A robot's wrist ends in a fork with a gap of 66 mm, in which a round nose, 62 mm across, swings about a cross axis. This part is the soft stop at both ends of that swing. The fork's floor lies 68 mm behind the axis and has a 56 mm hole in its middle that leads to a motor room, which has to be shut against dust and grease. The nose must lie flat on the stop at 122 degrees from straight ahead, up or down, and can press with 57 N m. There is no access for screws once the nose is in. Yearly need: 400.

One piece has to stop the nose twice, plug a hole and hold itself without screws. That calls for a moulded shape; NBR of 90 Shore A withstands grease.

The stop is a wedge, 40 mm wide, with two faces that lean 32 degrees. At 122 degrees the nose's side lies along one of them. At about 50 mm from the axis, 57 N m makes 1.1 kN. A flat ridge, 10 mm wide and 28 mm above the fork's floor, replaces a sharp crest.

The round foot is 8 mm deep and 57.5 mm across, so it grips the 56 mm hole; a 1.5 mm chamfer leads it in. Over it lies a 4 mm flange, 66 mm wide, whose sides touch the fork's cheeks and keep the wedge from turning.

A tapered hollow, 22 mm deep from behind, lets the foot give while it is pushed in and thins the thickest rubber, which helps it cure evenly.

The part in CadQuery (millimetres):

```python
"""A5 buffer. The origin is the middle of the fork's floor, 68 mm behind the cross axis; z points to that axis, and x lies along it."""

import math
import cadquery as cq


def polar(r, angle):
    return r * math.cos(math.radians(angle)), r * math.sin(math.radians(angle))


R6_FLANGE_D = 62
FORK_X = -68
FORK_Y = 33
FORK_HOLE = 56
A5_STOP, A5_BUFFER_W = 122, 40    # the swing housing's nose lies flat on the buffer at this angle

across, along = polar(1, A5_STOP - 90)
height = lambda y: -FORK_X - (R6_FLANGE_D / 2 + along * y) / across
half, ridge = FORK_HOLE / 2 + 2.5, 5

# roof-shaped block, rounded to fit the fork
block = (
    cq.Workplane("YZ")
    .polyline([(-half, 0), (half, 0), (half, height(half)), (ridge, height(ridge)), (-ridge, height(ridge)), (-half, height(half))])
    .close()
    .extrude(A5_BUFFER_W / 2, both=True)
    .intersect(cq.Workplane("XY").circle(half - 0.5).extrude(height(0)))
)

# plug for the fork's hole
plug = cq.Workplane("XY").circle((FORK_HOLE + 1.5) / 2).extrude(-8).faces("<Z").edges().chamfer(1.5)

# plate on the fork's floor
plate = cq.Workplane("XY").rect(2 * FORK_Y, 2 * half).extrude(4).edges("|Z").fillet(8)

# tapered pocket from below
pocket_r, pocket_depth, draft = 13, 22, 15
less = pocket_depth * math.tan(math.radians(draft))
pocket = (
    cq.Workplane("XZ", origin=(0, 0, -8))
    .polyline([(0, 0), (pocket_r, 0), (pocket_r - less, pocket_depth), (0, pocket_depth)])
    .close()
    .revolve(360, (0, 0), (0, 1))
    .faces(">Z").edges().fillet(3)
)

result = block.union(plug).union(plate).cut(pocket)
```
